This wheel winds a breaker's closing spring. A pinion with 17 teeth, module 2 and 20° pressure angle drives it from a shaft 80 mm away, with 10 N m. The wheel's front face is the datum; there it meets a cam's hub. Its own shaft is a hexagon of 16.9 mm across flats for the first 6 mm, then round, 20.04 mm, from 7 mm on, up to a shoulder at 10.7 mm. With the spring latched, two of the hexagon's corners lie on the horizontal. A fixed plate begins 12 mm behind the datum. The shaft's needle bearing, 30 mm across, sits in it and stands out 1 mm toward the wheel, so that it begins at 11 mm. In that plate an inductive sensor, 12 mm across, looks at the wheel 48 mm from the axis. It must see steel while the motor should run, and none once the spring is past dead centre; with the spring latched it stands 60° below the horizontal on the right. 1,050 wheels are made a year.

Centre distance and pinion leave one tooth count: 2 × 80 / 2 - 17 = 63. The pitch diameter is 126 mm. At 10 N m on the pinion the wheel gets 37 N m, or 590 N at the teeth; over a 10.7 mm face that is about 65 MPa at the root, so the teeth are not critical.

The blank is turned from 42CrMo4 and hobbed. Its bore has two steps. The first 5 mm are a hexagon, which takes the torque. The rest is round, 20 mm, and presses on the shaft with 0.04 mm of interference, which holds the wheel in place and true.

An 18 mm hole at 48 mm radius is the signal for the sensor. It is wider than the sensor's face and leaves 3.5 mm of steel under the teeth. The width leaves 1.3 mm to the plate, but only 0.3 mm to the bearing that stands out of it, so the wheel can't be made wider at the back.

The part in CadQuery (millimetres):

```python
"""Charging wheel. Pressed on the cam shaft up to its shoulder; it keeps the shaft in its bearing. The motor runs as long as the sensor sees its steel;
8 degrees before the latch the hole arrives, and the spring carries it on.
The axis is y, which runs to the back; z is up. The wheel's front face lies in y = 53."""

import math
import cadquery as cq

CHARGE_PORT = (142, 1212)
PLATE_T = 5
CAGE = 60
REAR = PLATE_T + CAGE
SMALL_HEX = 17
HEX_CORNER = 0.6


def polar(r, angle, about=(0, 0)):
    return about[0] + r * math.cos(math.radians(angle)), about[1] + r * math.sin(math.radians(angle))


def rel(place, origin):
    return place[0] - origin[0], place[1] - origin[1]


MODULE, PINION_TEETH, WHEEL_TEETH, MESH_ANGLE = 2, 17, 63, 125
BACKLASH, FIRST_TOOTH = 0.15, MESH_ANGLE + 180 + 180 / WHEEL_TEETH
CAM = polar(MODULE * (PINION_TEETH + WHEEL_TEETH) / 2, MESH_ANGLE, CHARGE_PORT)
SENSOR = polar(48, -60, CAM)
SENSOR_HOLE = 18
GEAR_LAYER = (53, 63.7)
WHEEL_SEAT, WHEEL_SEAT_Y = 20, 59


def front(y):
    """Sketches on it are in (u, z); a negative amount extrudes backward."""
    return cq.Workplane("XZ", origin=(0, y, 0))


def gear(plane, teeth, first):
    """Involute teeth, 20 degrees, with half of the pair's backlash; the first tooth points at that angle."""
    pitch = MODULE * teeth / 2
    base, root, tip = pitch * math.cos(math.radians(20)), pitch - 1.25 * MODULE, pitch + MODULE
    involute = lambda r: math.tan(math.acos(base / r)) - math.acos(base / r)
    half = lambda r: math.degrees((math.pi * MODULE - BACKLASH) / (4 * pitch) + involute(pitch) - involute(r))
    radii = [root + (tip - root) * k / 3 for k in range(4)]
    outline = plane.moveTo(*polar(root, first - half(root)))
    for a in (first + k * 360 / teeth for k in range(teeth)):
        outline = (
            outline
            .spline([polar(r, a - half(r)) for r in radii[1:]], includeCurrent=True)
            .threePointArc(polar(tip, a), polar(tip, a + half(tip)))
            .spline([polar(r, a + half(r)) for r in radii[-2::-1]], includeCurrent=True)
            .threePointArc(polar(root, a + 180 / teeth), polar(root, a + 360 / teeth - half(root)))
        )
    return outline.close()


wheel = (
    gear(front(GEAR_LAYER[0]), WHEEL_TEETH, FIRST_TOOTH)
    .moveTo(*rel(SENSOR, CAM))
    .circle(SENSOR_HOLE / 2)
    .extrude(GEAR_LAYER[0] - GEAR_LAYER[1])
)
hex_bore = (
    front(0)
    .polygon(6, SMALL_HEX / math.cos(math.radians(30)))
    .extrude(-REAR)
    .edges("|Y")
    .fillet(HEX_CORNER)
)
seat = front(WHEEL_SEAT_Y - 1).circle(WHEEL_SEAT / 2).extrude(WHEEL_SEAT_Y - 1 - REAR)

result = wheel.cut(hex_bore).cut(seat)
```
